Forty clean-room robots a year need this base for a turning head that slides two wafer hands in and out. It sits on an actuator's 56 mm output flange with four M4 threads on a 46 mm circle and, measured from the turn axis, carries two 12 mm rails on top, 408 mm long at y ±52 mm, belt idlers at x -204, y ±24 mm and cover pillars at x -199 and 182 mm; below hang two 0.23 kg stepper motors at x 185, y ±24 mm with 3 mm of belt take-up, and a stop bolt at 58 mm radius. M8 sensors stand at x 166, y ±80 and x -189, y -74 mm, a sensor bow's feet meet it at x -138, y ±152 mm, wires rise through the actuator and go back down to motors and sensors, the turning torque peaks at 28 N m, and a wall stands 216 mm from the axis.

Rails, belts and motors must keep their places to each other, so one flat plate carries them all: 8 mm 6061, milled and tapped in a jig.

The rails' outer corners lie at √(204² + 58²) = 212.1 mm from the axis. The ends are therefore rounded to 212.5 mm, which just supports the rails and passes the wall. The plate is 200 mm wide, enough for the sensors at y ±80 mm. Only two ears, 18 mm wide, reach out to the bow's feet.

The thickness suits the ears, whose edges take M3 threads with 2.5 mm of metal above and below. Both motors, 4.5 N at 157 mm out from the flange, would bend a strip only as wide as the flange by 4.5 × 157³/(3 × 69000 × 2389) = 0.035 mm, and bend the whole plate by less; the sag with a hand out is to be tested.

Four sunk M4 screws join it to the actuator, each with 28/(4 × 0.023) = 300 N at peak torque. The motors have slots for the belts' take-up. Wires come up through a 20 mm hole in the middle and go down through two more.

The part in FreeCAD (millimetres):

```python
"""Head plate. The turn axis is at x = y = 0, and z is the height over the floor: the underside lies at 1195."""

import math
import FreeCAD as App
import Part
from FreeCAD import Vector

X, Y, Z = Vector(1, 0, 0), Vector(0, 1, 0), Vector(0, 0, 1)
SIDES = (-1, 1)
TIE_HOLE = 5.5
TIE_SPAN = 12
TURN_Z = 1125
HEAD_Z, HEAD_T, HEAD_R = 1195, 8, 213
HEAD_TOP = HEAD_Z + HEAD_T
HAND_RAIL_Y = 52
HAND_BELT_Y = 24
HAND_MOTOR_X, HAND_IDLER_X = 185, -204
BOW_Y = 152
PITCH = {3: 0.5, 4: 0.7}
CLEARANCE = {3: 3.4, 4: 4.5}
RAIL_PITCH, RAIL_FIRST, RAIL_USED = 25, 16.5, range(0, 16, 5)
TAKE_UP = 3
TURN_ACTUATOR_LENGTH, TURN_ACTUATOR_OUTPUT, TURN_ACTUATOR_RISE = 59, 56, 11
STEPPER_HOLES = 31


def grid(xs, ys, zs):
    return [Vector(x, y, z) for x in xs for y in ys for z in zs]


def both(v):
    return (-v, v)


def polar(r, angle, z):
    return Vector(r * math.cos(math.radians(angle)), r * math.sin(math.radians(angle)), z)


def circle(d, z, angles=(45, 135, 225, 315)):
    return [polar(d / 2, a, z) for a in angles]


def line(a, b):
    return Part.LineSegment(a, b).toShape()


def arc(a, b, c):
    return Part.Arc(a, b, c).toShape()


def holes(d, starts, way, depth):
    return [Part.makeCylinder(d / 2, depth, p, way) for p in starts]


def tie_holes(seats, wall):
    """Holes for a cable tie astride each seat, given as its place and the direction along the bundle."""
    starts = []
    for place, along in seats:
        across = Vector(-along.y, along.x, 0).normalize()
        starts += [place + across * (side * TIE_SPAN / 2) for side in SIDES]
    return holes(TIE_HOLE, starts, Z, wall)


def take_up(width, places, depth):
    """Slots along x, in which a motor is drawn back to tension its belt; each is cut upwards from its place."""
    c, r = TAKE_UP / 2, width / 2
    slot = Part.Face(Part.Wire([
        line(Vector(-c, -r, 0), Vector(c, -r, 0)),
        arc(Vector(c, -r, 0), Vector(c + r, 0, 0), Vector(c, r, 0)),
        line(Vector(c, r, 0), Vector(-c, r, 0)),
        arc(Vector(-c, r, 0), Vector(-c - r, 0, 0), Vector(-c, -r, 0)),
    ])).extrude(Z * depth)
    return [slot.translated(p) for p in places]


HAND_RAIL_L = 408
HAND_MOTORS = grid([HAND_MOTOR_X], both(HAND_BELT_Y), [HEAD_Z])
HAND_IDLERS = grid([HAND_IDLER_X], both(HAND_BELT_Y), [HEAD_Z])
PILLAR_XS = (-199, 182)
HEAD_HOLE_XS = (-120, 110)
HAND_SENSORS, WAFER_SENSOR = grid([166], both(80), [HEAD_Z]), Vector(-189, -74, HEAD_Z)
TURN_STOPPER_R = 58
TURN_STOPPER_ANGLE = 175
HEAD_TIES = [(Vector(50, 0, HEAD_Z), X), (Vector(-80, 0, HEAD_Z), X), (Vector(-150, -36, HEAD_Z), Vector(1, 1, 0))]
HAND_MOTOR_GRIP = 3
HAND_MOTOR_SCREWS = [m + p for m in HAND_MOTORS for p in grid(both(STEPPER_HOLES / 2), both(STEPPER_HOLES / 2), [0])]
RAIL_SCREWS = grid([-HAND_RAIL_L / 2 + RAIL_FIRST + k * RAIL_PITCH for k in RAIL_USED], both(HAND_RAIL_Y), [HEAD_Z])


def at(x, y):
    return Vector(x, y, HEAD_Z)


# outline: a disc with flat sides, and an arm to each side for the bow
disc_r = HEAD_R - 0.5
side_y = 100
side_x = math.sqrt(disc_r ** 2 - side_y ** 2)
arm_x0, arm_x1 = -147, -129
fillet_r = 6
mid = fillet_r * (1 - math.sqrt(0.5))
side = [
    line(at(side_x, side_y), at(arm_x1 + fillet_r, side_y)),
    arc(at(arm_x1 + fillet_r, side_y), at(arm_x1 + mid, side_y + mid), at(arm_x1, side_y + fillet_r)),
    line(at(arm_x1, side_y + fillet_r), at(arm_x1, BOW_Y)),
    line(at(arm_x1, BOW_Y), at(arm_x0, BOW_Y)),
    line(at(arm_x0, BOW_Y), at(arm_x0, side_y + fillet_r)),
    arc(at(arm_x0, side_y + fillet_r), at(arm_x0 - mid, side_y + mid), at(arm_x0 - fillet_r, side_y)),
    line(at(arm_x0 - fillet_r, side_y), at(-side_x, side_y)),
]
outline = Part.Wire([
    *side,
    arc(at(-side_x, side_y), at(-disc_r, 0), at(-side_x, -side_y)),
    *[e.mirror(Vector(0, 0, 0), Y) for e in reversed(side)],
    arc(at(side_x, -side_y), at(disc_r, 0), at(side_x, side_y)),
])
plate = Part.Face(outline).extrude(Z * HEAD_T)

# hand motors, with their screw heads sunk from above
cuts = take_up(22.5, HAND_MOTORS, HEAD_T)
cuts += take_up(CLEARANCE[3], HAND_MOTOR_SCREWS, HAND_MOTOR_GRIP)
cuts += take_up(6.5, [p + Z * HAND_MOTOR_GRIP for p in HAND_MOTOR_SCREWS], HEAD_T - HAND_MOTOR_GRIP)

# threads M5 for the idlers and M8 x 1 for the sensors, and plain holes for wires and cable ties
cuts += holes(5, HAND_IDLERS, Z, HEAD_T)
cuts += holes(20, grid((0, *HEAD_HOLE_XS), [0], [HEAD_Z]), Z, HEAD_T)
cuts += holes(8, [*HAND_SENSORS, WAFER_SENSOR], Z, HEAD_T)
cuts += tie_holes(HEAD_TIES, HEAD_T)

# clearance holes and counterbores for the screws into the turn actuator's output
output_z = TURN_Z + TURN_ACTUATOR_LENGTH + TURN_ACTUATOR_RISE
output_grip = 4
cuts += holes(CLEARANCE[4], circle(TURN_ACTUATOR_OUTPUT - 10, output_z), Z, output_grip)
cuts += holes(7 + 1, circle(TURN_ACTUATOR_OUTPUT - 10, output_z + output_grip), Z, HEAD_TOP - output_z - output_grip)

# tapped holes: hand rails, head cover, turn stopper and bow
cuts += holes(3, RAIL_SCREWS, Z, HEAD_T)
cuts += holes(4, grid(PILLAR_XS, [0], [HEAD_Z]), Z, HEAD_T)
cuts += holes(4, [polar(TURN_STOPPER_R, TURN_STOPPER_ANGLE, HEAD_Z)], Z, HEAD_T)
for way in SIDES:
    starts = grid((-138 - 4, -138 + 4), [way * BOW_Y], [HEAD_Z + HEAD_T / 2])
    cuts += holes(3, starts, Y * -way, 8 - 2 + 7 * PITCH[3])

result = plate.cut(cuts)
Part.show(result)
```
